- Covers an infrared stair sensor that looks down through the belly of a household robot vacuum. Three per robot, 150,000 a year.
- Must pass 940 nm light and hide the sensor from view. Sees dust and a damp cloth.
- The chassis has a round-ended opening, 22 x 6.6 mm, straight for 2.5 mm and then tapering 0.6 degrees toward the floor. Datum: two ledges inside the chassis, 15.4 mm long, beside the opening's long sides. The window rests on them and fills the opening to 8 mm below. The ledge nearer the robot's middle has a notch halfway along, 5 mm wide and 0.6 mm deep, for the stub of the window's gate.
- It is pushed in from inside. At each end a chassis hook, 3.6 mm wide, then reaches 0.45 mm over the opening, 1.25 mm above the ledges.
- The sensor's holder is pushed in from behind and must stay by itself. It is round-ended, 19.89 x 4.49 mm; its lenses reach 6.4 mm below the ledges, and the wall between them 6.7 mm.

The window has to locate itself, hold a sensor and let only infrared through, so I mould it as a small cup in dark polycarbonate.

The body is 21.9 x 6.5 mm, which leaves 0.05 mm a side in the opening. Two flanges along the straight sides stand out 0.55 mm and rest on the ledges. They are 13.4 mm long, so the round ends stay free for the hooks. The rim is 1.2 mm above the ledges, 0.05 mm under the hooks' catch, so the window snaps in without rattling.

The bore is 19.8 x 4.4 mm, 0.09 mm tighter than the sensor's holder. It is straight for its first 2 mm, where it grips, and drafted beyond. The face is 1.2 mm thick, which leaves 0.4 mm before the lenses and 0.1 mm before the wall between them. Its outer edge has a 0.4 mm chamfer. The gate sits in the middle of one flange, out of sight and out of the light. That flange goes on the notched ledge, which clears the stub.

The model, in CadQuery:

```python
"""Cliff window. Its outer face lies on z = 0 and looks toward +z, down to the floor; the chassis' ledges are at z = -8."""

import cadquery as cq

DRAFT = 0.6
SNAP_PLAY = 0.05
CLIFF_L = 22
CLIFF_W = 6.6
CLIFF_H = 9
CLIFF_RIM = 1.2
CLIFF_FLANGE = 0.5


def cliff_plan(z, more=0.0):
    return cq.Workplane("XY", origin=(0, 0, z)).slot2D(CLIFF_L + 2 * more, CLIFF_W + 2 * more)


rim, half = 1 - CLIFF_H - CLIFF_RIM, (CLIFF_L - CLIFF_W) / 2 - 1
flange = cq.Sketch().rect(2 * half, CLIFF_W + 2 * CLIFF_FLANGE).vertices().fillet(0.3)

window = (
    cliff_plan(1 - CLIFF_H, -SNAP_PLAY)
    .extrude(CLIFF_H - 1, taper=DRAFT)
    .union(cliff_plan(1 - CLIFF_H, -SNAP_PLAY).extrude(-CLIFF_RIM, taper=DRAFT))
    .union(
        cq.Workplane("XY", origin=(0, 0, 1 - CLIFF_H))
        .placeSketch(flange)
        .extrude(-CLIFF_RIM, taper=DRAFT)
    )
    .faces(">Z")
    .edges()
    .chamfer(0.4)
)

# the sensor is pressed in
pocket = cliff_plan(rim, -1.1).extrude(2).union(
    cliff_plan(rim + 2, -1.1).extrude(-1.2 - (rim + 2), taper=DRAFT)
)

result = window.cut(pocket)
```
